A thruster body, 56 mm across, lies lengthwise over the flat base plate of an underwater vehicle, with its axis 54.5 mm above the plate. We need the support between them. The thruster pushes with 60 N along its axis, both ways, and its motor reacts with up to 1.5 N m about it. Two worm-drive bands, 12 mm wide, tie the body down, 40 mm apart. At the plate, steel angles with two M4 holes, 32 mm apart and 10.5 mm up, stand on both flanks of the support and can be set to its width. Everything is in sea water, and the anodised body must not be scratched. We build 200 of these supports a year.

HDPE is soft on the anodised body and does not corrode under a wet band. The support is a block sawn from sheet, 64 mm long and 20 mm wide, then hollowed to the body's 56 mm and slotted.

Each band passes through a slot 18 mm long and 6 mm high, so a 12 mm band threads easily. Above the slot 5 mm of plastic remain under the body, and the band pulls the body down on it.

The thrust acts 44 mm above the two M4 bolts across the block. They are 32 mm apart, so each carries 60 × 44 / 32 = 83 N upright and 30 N lengthwise, together 88 N, which is 1.1 MPa on 20 mm of plastic. The angles on both flanks keep the motor's torque from tipping the narrow block. Between bolt hole and slot 2.75 mm are left.

CAD program (FreeCAD, mm):

```python
"""Drive saddle. z runs along the body's axis, and x from that axis down to the base plate, at x = 54.5."""

import FreeCAD as App
import Part
from FreeCAD import Vector

CLEAR = {2: 2.4, 2.5: 2.9, 3: 3.4, 4: 4.5, 5: 5.5, 6: 6.6, 8: 9, 10: 11}  # ISO 273 medium
PLATE = 15
BASE_Z = 16
BASE_TOP = BASE_Z + PLATE / 2
THRUSTER_D = 56
DRIVE_AT = (-57, 114, 78)
SADDLE_L, SADDLE_W, SADDLE_Z, BAND_STEP = 64, 20, 29, 40
BAND_HEEL = 33
BAND_WAY = (18, 6)
ANGLE_HOLE = 10.5
ANGLE_BOLT_X = 16
Y = Vector(0, 1, 0)
Z = Vector(0, 0, 1)
SIDES = (-1, 1)  # the two ways along the body


def bore(d, depth, origin, z, above=0.5):
    """Round hole from the origin down to depth, and up by above, along z."""
    return Part.makeCylinder(d / 2, depth + above, origin - z * depth, z)


DRIVE_HEEL = DRIVE_AT[2] - BASE_TOP
BANDS = [SADDLE_Z + s * BAND_STEP / 2 for s in SIDES]
SADDLE_SPAN = (SADDLE_Z - SADDLE_L / 2, SADDLE_Z + SADDLE_L / 2)
SADDLE_BOLTS = [Vector(DRIVE_HEEL - ANGLE_HOLE, SADDLE_W / 2, SADDLE_Z + i * ANGLE_BOLT_X) for i in SIDES]


def band_ways(bands, width):
    length, r = BAND_WAY[0], BAND_WAY[1] / 2
    x = BAND_HEEL + r
    ways = []
    for z in bands:
        low, high = z - length / 2 + r, z + length / 2 - r
        a, b = Vector(x - r, -width, low), Vector(x + r, -width, low)
        c, d = Vector(x + r, -width, high), Vector(x - r, -width, high)
        slot = Part.Wire([
            Part.Arc(a, Vector(x, -width, low - r), b).toShape(),
            Part.LineSegment(b, c).toShape(),
            Part.Arc(c, Vector(x, -width, high + r), d).toShape(),
            Part.LineSegment(d, a).toShape(),
        ])
        ways.append(Part.Face(slot).extrude(Y * (2 * width)))
    return ways


def saddle(heel, width, span, bands):
    length = span[1] - span[0]
    block = Part.makeBox(heel, width, length, Vector(0, -width / 2, span[0]))
    block = block.cut(bore(THRUSTER_D, 0, Vector(0, 0, span[0]), Z, above=length))
    return block.cut(band_ways(bands, width))


block = saddle(DRIVE_HEEL, SADDLE_W, SADDLE_SPAN, BANDS)
block = block.cut([bore(CLEAR[4], SADDLE_W, at, Y) for at in SADDLE_BOLTS])

result = block.removeSplitter()
Part.show(result)
```
